The console of a cart is a sheet box with a 3 mm steel lid that carries a screen, a printer and a stop button, 2.3 kg in all. Please hold the lid's front edge to the box's front wall. Technicians take the lid off from outside; with it on, nobody can reach in.

Datum is the point where the lid's underside meets the plane of the wall's inner face. The lid slopes down from there by 10° towards the rear. The wall is 1.5 mm thick and has two 6.6 mm holes, 49.7 mm below the datum and 49 mm to each side of the middle. The wall stops 2 mm below the lid; foam fills that gap. The screen's case comes within 18 mm of the wall. Someone may hit the stop button with 100 N. One per console, 150 a year.

Screws through the wall need threads that are already in place behind it, and the lid has to bring them along. So the cleat is an angle, welded under the lid, that slides down inside the wall.

It is 1.5 mm DC01, laser-cut and bent once, 124 mm wide. The bend closes to 80° between the legs, to match the lid's 10° slope. The short leg runs about 12 mm along the lid, clear of the screen's case. The long leg hangs down behind the wall to 12 mm below the screws.

Two 8.7 mm holes take M6 clinch nuts. The screws pull the leg flat against the wall and keep the lid down on its foam. Even a 100 N blow leaves little for each M6 screw. The cleat is powder-coated together with the lid.

CAD program (build123d, mm):

```python
"""Front cleat, in the cart's coordinates: x = 0 at its middle, y to the rear, z up. The brief's datum lies at y = 1001.5, z = 1077.7."""

import math
from build123d import *

SHEET = 1.5  # skins; also their inner bend radius
CLINCH = {3: (4.2, 6.3, 1.5), 4: (5.4, 7.9, 2), 5: (6.4, 8.7, 2), 6: (8.7, 11, 4)}  # clinch nuts: hole, body, height
CONSOLE_Y = (1000, 1215)
CONSOLE_Z = 1078
CONSOLE_TILT = 10
CLEAT_W, CLEAT_LEG, CLEAT_SCREWS, CLEAT_Z = 124, 12, 98, (1028, 1012)
SIDES = (-1, 1)
TILT_SIN, TILT_COS = math.sin(math.radians(CONSOLE_TILT)), math.cos(math.radians(CONSOLE_TILT))


def desk_z(y, below=0.0):
    """Height of the console lid's underside, or of a plane so far below it."""
    return CONSOLE_Z - ((y - CONSOLE_Y[0]) * TILT_SIN + below) / TILT_COS


def pierce(plane, diameter, spots, depth):
    """Holes from the plane, along its normal."""
    with BuildSketch(plane) as holes:
        with Locations(*spots):
            Circle(diameter / 2)
    extrude(holes.sketch, depth, dir=plane.z_dir, mode=Mode.SUBTRACT)


def folded(plane, middle_line, width, thick=SHEET, radius=SHEET):
    """A strip that is bent along its middle line, and centred on the plane."""
    with BuildSketch(plane) as section:
        with BuildLine():
            FilletPolyline(*middle_line, radius=radius + thick / 2)
        trace(line_width=thick)
    extrude(section.sketch, width / 2, dir=plane.z_dir, both=True)


wall = CONSOLE_Y[0] + SHEET
way = 1
screw_z = CLEAT_Z[0]

# Welded under the console's lid; screwed to the wall whose inner face is at y = wall
y, under = wall + way * SHEET / 2, SHEET / 2 / TILT_COS
with BuildPart() as angle:
    folded(Plane.YZ, [(y, screw_z - 12), (y, desk_z(y) - under), (y + way * CLEAT_LEG, desk_z(y + way * CLEAT_LEG) - under)], CLEAT_W)
    pierce(Plane.XZ.offset(-y - SHEET / 2), CLINCH[6][0], [(s * CLEAT_SCREWS / 2, screw_z) for s in SIDES], SHEET)

result = angle.part
```
